- Holds one ground wire in an aluminium lug with three ports, inside an outdoor meter socket.
- Measured up from the lug's seat: the round port is 10.5 mm across with its floor at 4.25 mm. The roof runs from 14.75 to 22 mm and has an M10 x 1 thread.
- Wires go up to 1/0 AWG, about 9.5 mm across. Much thinner ones must be gripped too.
- The wire lies on the lug's floor and passes its current there. The lug is bolted to the neutral bar, so from day to day the wire carries a share of the neutral's current, usually small; a fault can bring far more.
- The installer tightens the screw from the front with a flat screwdriver, to about 5.6 N·m. He must be able to reach it with any size of wire.
- Nothing in front of the lug limits the height.
- Yearly need: 45,000.

This screw only presses; the current goes through the lug's floor. The joint also carries little current from day to day, so a different expansion from the aluminium lug matters little. That allows a plain heading steel, cold headed with a rolled thread and zinc plated against damp.

The length is 18 mm. At its lowest the tip stops about 2 mm above the port's floor, and the top still stands about 2.4 mm above the lug. The screwdriver slot is 2 mm deep, so it stays wholly outside the hole, and a blade wider than the screw can be used. On a 1/0 AWG wire the screw stands nearly 10 mm proud, which disturbs nothing here.

The tip is coned from 10 to 7 mm over 1.5 mm. A square end would jam on the round port's sides higher up and miss thin wires.

The slot is 1.6 mm wide and runs right across the top.

CAD program (CadQuery, mm):

```python
"""Small wire screw. z = 0 is its slotted top, not the lug's seat; the tip points to -z."""

import cadquery as cq

GROUND = dict(screw=10)  # to 1/0 AWG
SMALL_SCREW = (18, 1.6, 2, 1.5)


def wire_screw(d, length, drive, depth, point):
    """Loose until a cable is fitted; the cone point reaches the smallest cable at the bottom of the port."""
    screw = (
        cq.Workplane("XY")
        .circle(d / 2)
        .extrude(-length)
        .faces(">Z")
        .chamfer(1)
        .faces("<Z")
        .chamfer(point)
    )
    slot = cq.Workplane("XY").rect(2 * d, drive).extrude(-depth)
    return screw.cut(slot)


result = wire_screw(GROUND['screw'], *SMALL_SCREW)
```
